- Holds an elevon servo inside a drone's left wing, and gives its access cover something to screw to.
- Datum: the servo's output axis; u outboard along it, v aft, z up.
- Servo body: u 6 to 44, v -30 to 10, z ±10. Its 3 mm lugs are centred on z = 0, with screws at (35, 16) and (15, -36). It goes in from below.
- Peak torque: 4.5 N m on a 40 mm arm that points down.
- Cover: flat sheet, 84 × 92 × 0.46 mm, centred at (15, -10), screws at 72 × 80 mm. Its outer face is tangent to the lower skin at its middle, and stands about 0.9 mm proud at the front and aft edges.
- The skins lie about 28 mm below and 31 mm above the axis there. Their surfaces are supplied.
- A wing rib's face follows u = -53.0 + 0.32 v.
- Two angle stringers, 10 mm wide and 14 mm deep, cross under the upper skin near v = -47 and 29.
- The servo's lead comes from ahead, at u = 36.
- 60 a year.

The servo's push has to reach skins of thin sheet without bending them. So the cradle is a box from skin to skin, bonded to both and to the rib. Its top and bottom follow two curved surfaces and one side is slanted, which suits printing in PA12.

The walls are 2 mm thick. One lies on the rib, and the other three stand just outside the cover's opening, so the servo can be reached through it. Two seats hang down from the upper skin to z = 1.5, where the lugs meet them. The screws go in from below. They are 52 mm apart along v, so 4.5 N m puts about 87 N on each, and the pushrod adds 113 N sideways, which the seats lead into the end walls.

Four posts take the cover's screws, and each has a web to the front or back wall. Notches let the stringers run through uncut. A 10 mm hole in the front wall admits the lead. All screws are tapping screws in 2.3 mm pilots, so no inserts are needed.

The part in CadQuery (millimetres):

```python
"""Left inner cradle."""

import math
import cadquery as cq

UP, DOWN = 1, -1
BOND = 0.08  # epoxy line between a skin and its frame, where it is thinnest
NOSE_Y, KINK_Y = -700, 272
ROOT_X, TIP_X = 370, 2390  # the wings part from the body and from the winglets here
SWEEP, TAIL_SWEEP = 26.7, 15.8
WING_HALF = 0.065  # half thickness, in chords
CAMBER, CAMBER_SPAN = 0.015, (0.04, 0.78)  # reflexed mean line
SKIN = 0.38
BODY_SKIN = 0.46
LAP = 0.1  # adhesive between two sheets
THIN_PANEL = 2
STRINGER, STRINGER_START = (10, 14), 379
STRINGER_LENGTH = 1780
STRINGERS = [(UP, 0.41), (UP, 0.55), (UP, 0.68)]  # skin, share of the chord
HINGE_AT = 0.835
ELEVON = (1112, 1706)
HORN_CAP = 8
CRADLE_WALL = 2
PUSHROD = 120
SERVO, SERVO_X, SERVO_Y, SERVO_LUG = (38, 40, 20), 6, -10, 26  # a standard 20 x 40 case
COVER, COVER_X, COVER_SCREWS = (84, 92), 15, (72, 80)
TAPPING_PILOT = 2.3


def tan(degrees):
    return math.tan(math.radians(degrees))


def leading(x):
    return NOSE_Y + x * tan(SWEEP)


def trailing(x):
    return KINK_Y + (x - ROOT_X) * tan(TAIL_SWEEP)


def chord_y(x, share):
    return leading(x) + share * (trailing(x) - leading(x))


def thickness(u):
    """The four-digit NACA thickness form, 1 at its fullest; u is the root of the share of the chord."""
    s = u * u
    return (0.2969 * u - 0.126 * s - 0.3516 * s ** 2 + 0.2843 * s ** 3 - 0.1036 * s ** 4) / 0.1


def outer_point(x, u, side):
    s = u * u
    q = min(max((s - CAMBER_SPAN[0]) / (CAMBER_SPAN[1] - CAMBER_SPAN[0]), 0), 1)
    z = side * WING_HALF * thickness(u) + CAMBER * (q / 0.4) ** 2 * ((1 - q) / 0.6) ** 3
    return x, chord_y(x, s), z * (trailing(x) - leading(x))


def normal(x, u, side, step=1e-4):
    here = outer_point(x, u, side)
    a = [q - p for p, q in zip(here, outer_point(x + step, u, side))]
    b = [q - p for p, q in zip(outer_point(x, u - step, side), outer_point(x, u + step, side))]
    n = (a[1] * b[2] - a[2] * b[1], -a[0] * b[2], a[0] * b[1])
    return [side * v / math.hypot(*n) for v in n]


def skin_point(x, u, side, depth):
    """The point of station x that lies depth under the outer surface."""
    (_, y, z), (nx, ny, nz) = outer_point(x, u, side), normal(x, u, side)
    return x, y - depth * ny / (1 - nx * nx), z - depth * nz / (1 - nx * nx)


def root_of(rising, low, high):
    for _ in range(32):
        middle = (low + high) / 2
        low, high = (middle, high) if rising(middle) < 0 else (low, middle)
    return low


def profile(x, side, depth, count=28):
    """One side of the section, from the nose to where it meets the chord plane again, as (y, z)."""
    end = root_of(lambda u: -side * skin_point(x, u, side, depth)[2], 0.6, 1.03)
    points = [skin_point(x, end * k / count, side, depth) for k in range(count + 1)]
    return [(y, 0 if k in (0, count) else z) for k, (_, y, z) in enumerate(points)]


def corners(width, length):
    return [(i * width / 2, j * length / 2) for i in (-1, 1) for j in (-1, 1)]


def block(xs, ys, zs):
    """A block or pocket between these limits."""
    sizes = [abs(b - a) for a, b in (xs, ys, zs)]
    return cq.Workplane("XY").box(*sizes).translate((sum(xs) / 2, sum(ys) / 2, sum(zs) / 2))


HINGE_SWEEP = math.atan((chord_y(TIP_X, HINGE_AT) - chord_y(ROOT_X, HINGE_AT)) / (TIP_X - ROOT_X))
CRADLE_RIB = (1101, THIN_PANEL)  # station, thickness
SERVO_SCREWS = [(SERVO_X + SERVO[0] / 2 + k * 10, SERVO_Y + k * SERVO_LUG) for k in (1, -1)]
SERVO_LEAD = (36, -5)


def hinge_place(x):
    """On the hinge line: x runs along it and y aft."""
    return cq.Location((x, chord_y(x, HINGE_AT), 0), (0, 0, 1), math.degrees(HINGE_SWEEP))


def cover_place(servo):
    """The outer face of the servo's cover, tangent to the lower skin; z points into the wing."""
    x, y, _ = (servo * cq.Location((COVER_X, SERVO_Y, 0))).toTuple()[0]
    u = root_of(lambda t: outer_point(x, t, DOWN)[1] - y, 0, 1.03)
    out = cq.Vector(*normal(x, u, DOWN))
    along = cq.Vector(math.cos(HINGE_SWEEP), math.sin(HINGE_SWEEP), 0)
    return cq.Location(cq.Plane(outer_point(x, u, DOWN), along - out * along.dot(out), out * -1))


def stringer_place(side, share):
    """The middle of the foot that is bonded to the skin; x runs along the stringer and z points outward."""
    start, end = (cq.Vector(*skin_point(x, math.sqrt(share), side, SKIN + LAP)) for x in (STRINGER_START, TIP_X - 1))
    along = (end - start).normalized()
    out = cq.Vector(*normal(STRINGER_START, math.sqrt(share), side))
    return cq.Location(cq.Plane(start + along * (STRINGER_LENGTH / 2), along, out))


here = hinge_place(ELEVON[0] + HORN_CAP / 2) * cq.Location((0, -PUSHROD, 0))
local, servo_station = here.inverse, here.toTuple()[0][0]
cover = local * cover_place(here)
u0, v0, floor = cover.toTuple()[0]
rib_x, rib = CRADLE_RIB


def within(side):
    """The space on the inner side of one skin."""
    sections = []
    for x in (servo_station - 80, servo_station + 110):
        points = profile(x, side, SKIN + BOND)
        sections.append(
            cq.Workplane("YZ", origin=(x, 0, 0))
            .spline(points, parameters=list(range(len(points))))
            .lineTo(chord_y(x, 0.95), -80 * side)
            .lineTo(chord_y(x, 0.05), -80 * side)
            .close()
            .val()
        )
    return cq.Workplane(obj=cq.Solid.makeLoft(sections, True).moved(local))


def at_rib(v):
    return (rib_x + rib / 2 + LAP - servo_station) / math.cos(HINGE_SWEEP) + v * math.tan(HINGE_SWEEP), v


# A box from skin to skin, bonded to both and to a rib, with two seats for the servo and four posts for its cover.
front = v0 - COVER[1] / 2 - 3.5 - CRADLE_WALL
back = v0 + COVER[1] / 2 + 1 + CRADLE_WALL
outer = u0 + COVER[0] / 2 + 1 + CRADLE_WALL
outline = [at_rib(front), (outer, front), (outer, back), at_rib(back)]

inside = cq.Workplane("XY").polyline(outline).close().offset2D(-CRADLE_WALL, "intersection").extrude(60, both=True)
cradle = cq.Workplane("XY").polyline(outline).close().extrude(60, both=True).cut(inside).intersect(within(DOWN))

# servo seats
for (u, v), way, wall in zip(SERVO_SCREWS, (1, -1), (back - 1, front + 1)):
    cradle = cradle.union(block((u - 4.5, u + 4.5), (v - way * 5, wall), (1.5, 60)))
    cradle = cradle.union(block((u - 1.5, u + 1.5), (v + way * 6, wall), (floor + 6, 2)))

# cover posts
posts = [cover * cq.Location((u, v, BODY_SKIN)) for u, v in corners(*COVER_SCREWS)]
for post, (_, v) in zip(posts, corners(*COVER_SCREWS)):
    u, y, z = post.toTuple()[0]
    top = z + 13
    cradle = (
        cradle.union(cq.Workplane(cq.Plane(post)).circle(4.2).extrude(14))
        .union(cq.Workplane("XY", origin=(u, y, z + 12)).circle(4).extrude(top - z - 12))
        .union(block((u - 2.5, u + 2.5), (y, back - 1 if v > 0 else front + 1), (z + 2, top)))
    )

cradle = cradle.intersect(within(UP))

# stringer notches
for line in STRINGERS:
    foot = cq.Workplane("XY").box(STRINGER_LENGTH, STRINGER[0] + 1.4, 2)
    web = cq.Workplane("XY").box(STRINGER_LENGTH, 4, 2 * STRINGER[1] + 1.5).translate((0, -STRINGER[0] / 2 - 0.5, 0))
    place = local * stringer_place(*line)
    cradle = cradle.cut(cq.Workplane(obj=foot.val().moved(place))).cut(cq.Workplane(obj=web.val().moved(place)))

# screw pilots
cradle = cradle.cut(
    cq.Workplane("XY", origin=(0, 0, 1.5)).pushPoints(SERVO_SCREWS).circle(TAPPING_PILOT / 2).extrude(9)
)
for post in posts:
    cradle = cradle.cut(cq.Workplane(cq.Plane(post)).circle(TAPPING_PILOT / 2).extrude(10.5))

# servo lead
result = cradle.cut(
    cq.Workplane("XZ", origin=(SERVO_LEAD[0], front + CRADLE_WALL + 1, SERVO_LEAD[1]))
    .circle(5)
    .extrude(CRADLE_WALL + 2)
)
```
